Here is a small strut for the seabed lander, two a year. It ties the camera pole's clamp to a short post on the front rail, to steady the pole.

Start from the clamp's flat face. It has an M10 thread square to it, 16 mm deep. The post is a 30 × 30 × 2 mm box tube whose near side stands 186 mm away, square to your axis. Its near wall has a 21 mm hole; the far wall's inner face is at 214 mm and has a 9 mm hole on the same axis.

Carry 600 N in push and pull. Someone may also hang on the middle with 300 N. It's under seawater for a year at a time, between the clamp, which is phosphor bronze, and the stainless post, on a stainless frame with zinc anodes.

The post's thin walls decide how this ends. Clamped from outside, the box would squash, so the rod passes through the near wall and bears on the inside of the far one. A screw through the 9 mm hole then pinches only that wall. This makes the body 214 mm long, with an M8 hole 20 mm deep in its end.

I take 20 mm bright bar in 316. It passes the 21 mm hole with 0.5 mm all round and gives a broad shoulder on the clamp. A 300 N pull in the middle makes 16 N m, or 20 MPa. In seawater 316 alone would make the bronze clamp corrode, but both are in metal contact with the frame, so its zinc protects them.

The other end has an M10 stud, 14 mm long, which stays clear of the thread's floor. Its first 3 mm are relieved to 7.8 mm, so the shoulder seats fully. There 600 N is 13 MPa. Both the stud and the hole are turned on the bar's axis.

CAD program (CadQuery, mm):

```python
"""Stay rod."""

import cadquery as cq

FOOT_R = 770
BOX_WALL = 2
POLE_X = 178
STAY_D = 20
STAY_BOX = 30
STAY_CLAMP_FRONT = 45
RAIL_CLAMP_H = 24

STAY_L = FOOT_R / 2 + RAIL_CLAMP_H + STAY_BOX - BOX_WALL - POLE_X - STAY_CLAMP_FRONT

rod = (
    cq.Workplane("XY")
    .circle(STAY_D / 2)
    .extrude(STAY_L)
    .faces("<Z or >Z")
    .edges()
    .chamfer(0.5)
    .faces(">Z")
    .workplane()
    .hole(8, 20)
    .faces("<Z")
    .workplane()
    .circle(7.8 / 2)
    .extrude(3)
    .faces("<Z")
    .workplane()
    .circle(10 / 2)
    .extrude(11)
    .faces("<Z")
    .edges()
    .chamfer(1)
)

result = rod
```
